- Upper half of a folding propeller's hinge: it closes two blade roots in from above.
- Datum: rotor axis.
- Two M3 pivot screws stand 17 mm to each side. Their 5.5 mm heads press this piece on to steel bushes of 5 mm outside diameter.
- Round each bush, a 10 mm wave spring pushes up against this piece with 25 N.
- Below it, two countersunk screws hold the hub to the motor, 6 mm each side of the axis on the same line. A 2 mm hex key must reach them with this piece in place.
- Load: the blades pull apart with 325 N each. The lower hub takes half, this piece the other half.
- Spins at up to 5,500 rpm, outdoors.
- Yearly need: 2,000.

Everything this piece does lies in one plane, so it is laser-cut from 1.5 mm sheet and anodised.

It works as a tie between the two pivots and carries about 163 N. The outline is a 12 mm bar with round ends, which covers the 10 mm springs, and a 16 mm waist. One slot, 5 mm wide and 17 mm long, lets the hex key through to both hub screws. Beside the slot at least 7 mm of width remains: 163 / (7 × 1.5) = 16 MPa, low for 5052-H32.

The pivot holes are 3.1 mm. That keeps the plate centred on its M3 screws, while the clamp on the bushes carries the pull by friction.

CAD program (CadQuery, mm):

```python
"""Hub plate."""

import cadquery as cq

PROP_PITCH = 12
PIVOT = 17
HUB_W = 12
HUB_WAIST = 16
HUB_PLATE_T = 1.5
PIVOT_HOLE = 3.1


def hub_blank():
    waist = cq.Workplane("XY").circle(HUB_WAIST / 2).extrude(HUB_PLATE_T)
    return (
        cq.Workplane("XY")
        .slot2D(2 * PIVOT + HUB_W, HUB_W)
        .extrude(HUB_PLATE_T)
        .union(waist)
        .edges("|Z")
        .edges(
            cq.selectors.BoxSelector(
                (1 - HUB_WAIST / 2, -HUB_W, -1),
                (HUB_WAIST / 2 - 1, HUB_W, HUB_PLATE_T + 1),
            )
        )
        .fillet(6)
    )


plate = (
    hub_blank()
    .faces(">Z")
    .workplane(origin=(0, 0, 0))
    .slot2D(PROP_PITCH + 5, 5)  # the driver reaches the hub screws through it
    .cutThruAll()
    .faces(">Z")
    .workplane(origin=(0, 0, 0))
    .pushPoints([(-PIVOT, 0), (PIVOT, 0)])
    .hole(PIVOT_HOLE)
)

result = plate
```
